Please design the piece that presses a dust band back onto its magnets behind a moving table. The band is spring steel, 40 mm wide, and its top lies at z 53.9 above the machine plate. The piece should stay clear of it while it lies flat, touch it only where it stands up by more than half a millimetre, and not scratch it.

It mounts inside the nose of a PBT end cover, against a flat inner face. Two 2.5 mm pegs stand out of that face at y ±12, z 57.6, 7.4 mm long. Once the piece is on, their ends are melted down into heads, which takes about 4 mm of their length. The tunnel there is 45 wide with its ceiling at z 61.8. Forces are a few newtons. Each slide has two, so 10,000 a year.

The part must slide on steel and survive hot staking. PBT melts at about 225 °C; acetal would slide well but melts near 165 °C, under the forming heads. PA6 slides well too and melts at about 220 °C, so it is moulded in that. This is still 5 °C under the PBT, so the heads must be formed briefly and cooled under the tool, and the first bars checked for melting round the holes.

It is a plain bar as wide as the band, 40 mm, and 6.4 high. Its lower edge sits at z 54.5, which is 0.6 mm above the lying band: no drag in normal running, but a band that stands up is pushed down. Both lower edges are rounded by 1.5 mm, so it rides over the band in either direction without scraping.

The thickness is 3.5 mm, which leaves 3.9 mm of peg to form the heads. The holes are 2.7 mm, an easy fit on the pegs.

The model, in FreeCAD:

```python
"""Sliding bar."""

import FreeCAD as App
import Part
from FreeCAD import Vector

TOP_Z = 53.8
PEG_HOLE = 2.7
BAR_PEGS = [(-12, 57.6), (12, 57.6)]
BAR_T = 3.5
BAR_H = 6.4
BAR_GAP = 0.6
BAND_W, BAND_T = 40, 0.1  # the dust band's width and thickness

bottom = TOP_Z + BAND_T + BAR_GAP
bar = Part.makeBox(BAR_T, BAND_W, BAR_H, Vector(-BAR_T / 2, -BAND_W / 2, bottom))
long_bottom_edges = [
    e for e in bar.Edges
    if abs(e.CenterOfMass.z - bottom) < 1e-4 and abs(e.Length - BAND_W) < 1e-4
]
bar = bar.makeFillet(1.5, long_bottom_edges)

for y, z in BAR_PEGS:
    hole = Part.makeCylinder(PEG_HOLE / 2, BAR_T + 2, Vector(-BAR_T / 2 - 1, y, z), Vector(1, 0, 0))
    bar = bar.cut(hole)

result = bar
Part.show(result)
```
